On a laboratory probe stand, this part joins an upright 10 mm rod to a horizontal 8 mm arm and lets each be slid, turned and locked without disturbing the other. With the rod's axis as datum, the arm must pass beside it at the same height, its axis 16 mm away. Each is locked by its own M6 screw with 25 mm of shank under a 26 mm hand knob; the knob's back lies 4 mm nearer the tip than the screw's head does, and must not touch the clamp when tight. A hand tightens to 0.6 N m, about 500 N at the tip. The arm and probe weigh about 2 N. Water and ethanol splash it. The stand sells 10,000 times a year.

One rectangular block does the whole job, so it is sawn from 20 x 22 mm aluminium 6061-T6 bar, 60 mm long, then drilled, tapped and black anodised. It needs no mould or casting tool.

The bores are 10.2 and 8.2 mm: 0.2 mm of play lets rod and arm slide freely. Between them 6.8 mm of metal remains, so one screw's load does not pinch the other bore.

Both screws lie on one line, square to both bores, and enter from opposite ends. The two knobs are therefore well apart and each locks one bar. The threads are 17 and 18 mm long, about three diameters, which suits a steel screw used daily in aluminium. The ends stop 3 to 4 mm short of the knobs.

At 500 N and a friction of 0.15 on both sides of the rod, the grip is 150 N against a few newtons of weight.

The model, in OpenSCAD:

```openscad
// Cross clamp. The rod's bore is the z axis; the arm's lies along x.

$fn = 96;

ROD_D = 10;
ARM_D = 8;
PLAY = 0.2;
CLAMP = [20, 60, 22];
ARM_Y = -16;
HAND_SCREW = [6, 25];
CORNER_R = 1;
eps = 0.1;

module body() {
    translate([0, ARM_Y / 2, 0])
        rotate([90, 0, 0])
            linear_extrude(height = CLAMP[1], center = true)
                offset(r = CORNER_R)
                    square([CLAMP[0] - 2 * CORNER_R, CLAMP[2] - 2 * CORNER_R], center = true);
}

difference() {
    body();

    // rod's bore
    cylinder(d = ROD_D + PLAY, h = CLAMP[2] + 2 * eps, center = true);

    // arm's bore
    translate([0, ARM_Y, 0])
        rotate([0, 90, 0])
            cylinder(d = ARM_D + PLAY, h = CLAMP[0] + 2 * eps, center = true);

    // hand screws, each from its bore out through the near end
    rotate([-90, 0, 0])
        cylinder(d = HAND_SCREW[0], h = CLAMP[1]);
    translate([0, ARM_Y, 0])
        rotate([90, 0, 0])
            cylinder(d = HAND_SCREW[0], h = CLAMP[1]);
}
```
